- One of two supports that carry the bearing tube of a small lathe head above its base plate.
- The tube is 82.5 mm across and lies level, its axis 75 mm above the base plate's top. It is joined to the support for good.
- The tube's ball bearings are 14 mm wide, their middles 27 mm either side of the tube's middle. The base plate is 82 mm long and centred under the tube.
- M10 bolts with 20 mm washers pass through the base plate 50 mm either side of the axis, level with the supports.
- Load: up to 1.5 kN from one bearing, in any direction across the axis.
- Dry workshop; 2,000 a year.

A flat plate of S235, laser-cut, does the whole job: it welds well to base and tube and needs no bending. At 12 mm thick it covers most of a bearing's width, and still leaves base plate beyond it for the outer weld.

The top is a saddle cut to the tube's own 41.25 mm radius. It cradles 116° of the tube, so the tube finds its height in the welding jig. The saddle stops at 1 mm wide flats instead of knife edges, which would burn away under the torch.

The 72 mm width ends 36 mm from the axis. The bolt washers begin at 40 mm, which leaves 4 mm for a weld at each end. Stress is low: 1.5 kN sideways at 75 mm height gives 112 N m, and over a 12 × 72 mm root that is 11 MPa.

CAD program (CadQuery, mm):

```python
"""Upright, drawn lying flat: Y is height above the base plate's top, Z runs along the tube."""

from math import sqrt
import cadquery as cq

CENTRE_HEIGHT = 85
BASE_T = 10
PLATE_T = 12
UPRIGHT_W = 72
TUBE_D = 82.5
SADDLE_H, HORN_W = CENTRE_HEIGHT - BASE_T, 1
HORN_H = SADDLE_H - sqrt((TUBE_D / 2) ** 2 - (UPRIGHT_W / 2 - HORN_W) ** 2)

tube = cq.Workplane("XY").center(0, SADDLE_H).circle(TUBE_D / 2).extrude(PLATE_T)

upright = (
    cq.Workplane("XY")
    .box(UPRIGHT_W, HORN_H, PLATE_T, centered=(True, False, False))
    .cut(tube)
)

result = upright
```
